- Presses on the flat minus end of one AA cell and joins it to the plus button of the next.
- Both contacts sit on the same flat plastic wall, 15.5 mm apart.
- Plus button: a rivet with a 2 mm shank and a 4.6 mm head, which clamps 0.5 mm of metal against the wall.
- A slit 1.7 mm deep from the wall lets the link cross the divider between the cells.
- Room between wall and cell: 2.8 mm with the longest cell, 3.8 mm with a short one.
- Contact force: 4 to 5 N. Current: up to 1.5 A.
- Indoor air, humid at times; cells are changed often.
- 6,000 a year.

One piece of 0.5 mm spring steel wire makes contact, link and terminal, so there is no joint to corrode between them. Nickel plating keeps the surfaces clean.

The spring must shrink from a useful free height to 2.8 mm. A cone does this, because most of its coils sink into one another. Its radius falls from 4 mm to 1.8 mm, and it stands about 9.25 mm high when free. The rate is about 0.76 N/mm, as long as no turn lies down on the wall. With an even rise of 1.1 mm per half turn, the widest turns would do so one after another from about 3 N, and the spring would stiffen: it would press a short cell with about 5.3 N and the longest with about 7.6 N, up to 2.6 N over the 5 N allowed. So its eight rising half turns rise by 2.2, 1.6, 1.2, 0.9, 0.7, 0.6, 0.6 and 0.6 mm, from the wall up. Then none lies down below 5 N. A short cell shortens the spring by 5.45 mm and the longest by 6.45 mm, so the force runs from about 4.1 to 4.9 N.

From the widest turn, which lies flat on the wall, the wire runs straight through the slit. It ends in a three-quarter eye with 2.3 mm clear inside, for the rivet's shank.

About 110 mm of wire has roughly 0.1 ohm. At 1.5 A that costs 0.15 V, the price of steel against a copper alloy.

The model, in CadQuery:

```python
"""Link spring. A conical spring on the origin, whose tail ends in an eye under the next bay's button."""

from math import asin, cos, degrees, pi, radians, sin
import cadquery as cq


def polar(radius, angle):
    return radius * cos(radians(angle)), radius * sin(radians(angle))


BAY_PITCH = 15.5
WIRE_D, EYE_R, SPRING_R = 0.5, 1.4, 4
LINK_COILS, LINK_PITCH = [3.8, 3.5, 3.2, 2.9, 2.6, 2.3, 2, 1.8], [4.4, 3.2, 2.4, 1.8, 1.4, 1.2, 1.2, 1.2]  # radius and pitch of each half turn: the wide ones climb more, so that none lies down on the wall below 5 N
SPRING_EYE = [(135, EYE_R, 0)] * 2
LINK_CONE = [(180, SPRING_R, 0), *[(180, radius, pitch) for radius, pitch in zip(LINK_COILS, LINK_PITCH)], (180, LINK_COILS[-1], WIRE_D + 0.2)]
LINK_LEAN = degrees(asin((SPRING_R - EYE_R) / BAY_PITCH))
LINK_SPRING = ((BAY_PITCH + polar(EYE_R, 180 - LINK_LEAN)[0], polar(EYE_R, 180 - LINK_LEAN)[1]), 270 - LINK_LEAN, [*SPRING_EYE, (BAY_PITCH * cos(radians(LINK_LEAN)),), *LINK_CONE])


def wire_spring(start, heading, moves):
    """Wire swept along moves: (length,) goes straight; (degrees, radius, pitch) turns to the left about +z and climbs."""
    here = cq.Vector(*start, WIRE_D / 2)
    section = cq.Plane(origin=here, normal=cq.Vector(*polar(1, heading), 0))
    slopes = [move[2] / (2 * pi * move[1]) if len(move) > 1 else 0 for move in moves]
    blends = [min(a, b) for a, b in zip([0, *slopes], [*slopes, slopes[-1]])]
    edges = []
    for k, move in enumerate(moves):
        if len(move) == 1:
            end = here + cq.Vector(*polar(move[0], heading), 0)
            edges.append(cq.Edge.makeLine(here, end))
            here = end
            continue
        turn, radius, pitch = move
        centre = here + cq.Vector(*polar(radius, heading + 90), 0)
        points = [centre + cq.Vector(*polar(radius, heading - 90 + turn * f), pitch * turn / 360 * f) for f in (0, 0.25, 0.5, 0.75, 1)]
        if pitch:
            ends = [cq.Vector(*polar(1, heading + turn * f), blends[k + f]).normalized() for f in (0, 1)]
            edges.append(cq.Edge.makeSpline(points, tangents=ends, scale=False))
        else:
            edges.append(cq.Edge.makeThreePointArc(*points[::2]))
        here, heading = points[-1], heading + turn
    # join the arcs of the eye, and the half turns of the cone, into single edges
    path = cq.Wire.assembleEdges(edges[0].fuse(*edges[1:]).clean().Edges())
    return cq.Workplane(section).circle(WIRE_D / 2).sweep(path, isFrenet=True, transition="transformed")


result = wire_spring(*LINK_SPRING)
```
